This body of a vertical slide for spray guns travels over a fixed carriage; 60 a year.

Datum: middle of the back face, lower end. Length: 372 mm. Two guide rails lie 8 mm forward of the back face, 19 mm either side of the middle, on M3 screws every 40 mm from 26 to 346 mm up. The carriage is 72 mm wide to a depth of 32 mm, then 52 mm, and 118 mm beyond 58 mm. End blocks, 82 mm wide, take M4 screws 36 mm to each side, 51 mm deep, and 10 mm to each side, 4 mm deep.

The back takes M8 x 1 sensors 34 and 338 mm up (32 mm right) and 313 mm (32 mm left), an M4 earth screw at 236 mm and an M6 post at 359 mm.

Eight kilograms, 0.4 m below the carriage, accelerate sideways at 20 m/s².

The body is an open channel of constant section, so it is extruded in 6063, sawn and drilled in a jig. Milling it from solid would turn three quarters of the block into chips.

The load is small: 8 x 20 x 0.4 = 64 N m on a section modulus of about 27,000 mm³, or 2.4 MPa. Threads set the walls instead. The back is 8 mm thick, for the rails' M3 screws, the sensors and two M4 screws in each end. The sides are 4 mm and leave 74 mm between them, 1 mm clear of the carriage on each side.

At the front, each side thickens inward to 10 mm, which gives the outer M4 end screws their metal. The opening there is 62 mm, so the 52 mm carriage passes with 5 mm on each side. The channel is 56 mm deep and ends 2 mm before the carriage's wide front.

The part in CadQuery (millimetres):

```python
"""Body of the vertical slide.

The origin is the middle of the back face at half length, 186 mm above the brief's datum.
Seen from the front, x is to the right; -y is forward and z is up.
SLIDE_EARTH_Z, Z_LOW, Z_HIGH, CLIP_POST_Z and the heights in Z_SENSORS count from the machine's floor.
"""

import cadquery as cq

SLIDE_EARTH_Z = 1600
Z_LOW, Z_HIGH = 1364, 1736
Z_BASE = 8
Z_RAIL_X = 19
Z_RAIL_L = 360
Z_RAIL_PITCH = 40
Z_TIES = [(s * x, y) for s in (-1, 1) for x, y in ((36, -51), (10, -4))]
Z_SENSORS = [(32, 1398), (-32, 1677), (32, 1702)]  # x and height; each sees a guide block of the carriage: the first and last near the ends of the travel, the middle one while the slide is near its lowest
CLIP_POST_Z = 1723
CLIP_POST_M = 6  # thread of the post in the back, major diameter
M4_PITCH = 0.7
SIDES = (-1, 1)


def row(length, pitch):
    """The holes of a guide rail, about its middle."""
    count = int((length - 12) // pitch) + 1
    return [(k - (count - 1) / 2) * pitch for k in range(count)]


def drill(body, plane, points, d, depth):
    return body.copyWorkplane(plane).pushPoints(points).circle(d / 2).cutBlind(depth)


def mirrored(half):
    """A whole outline from its right half."""
    return half + [(-u, v) for u, v in reversed(half)]


Z_SECTION = mirrored([(41, 0), (41, -56), (31, -56), (31, -47), (37, -44), (37, -Z_BASE)])

length, middle = Z_HIGH - Z_LOW, (Z_HIGH + Z_LOW) / 2
body = cq.Workplane("XY").polyline(Z_SECTION).close().extrude(length / 2, both=True)

back = cq.Workplane("XZ")
body = drill(body, back, [(s * Z_RAIL_X, z) for s in SIDES for z in row(Z_RAIL_L, Z_RAIL_PITCH)], 3, Z_BASE)
body = drill(body, back, [(x, z - middle) for x, z in Z_SENSORS], 8, Z_BASE)
body = drill(body, back, [(0, SLIDE_EARTH_Z - middle)], 4, Z_BASE)
body = drill(body, back, [(0, CLIP_POST_Z - middle)], CLIP_POST_M, Z_BASE)

# Blind tapped holes; the core hole goes three pitches deeper.
for s in SIDES:
    end = cq.Workplane("XY", origin=(0, 0, s * length / 2))
    body = drill(body, end, Z_TIES, round(4 - M4_PITCH, 1), -s * (11 + 3 * M4_PITCH))
    body = drill(body, end, Z_TIES, 4, -s * 11)

result = body
```
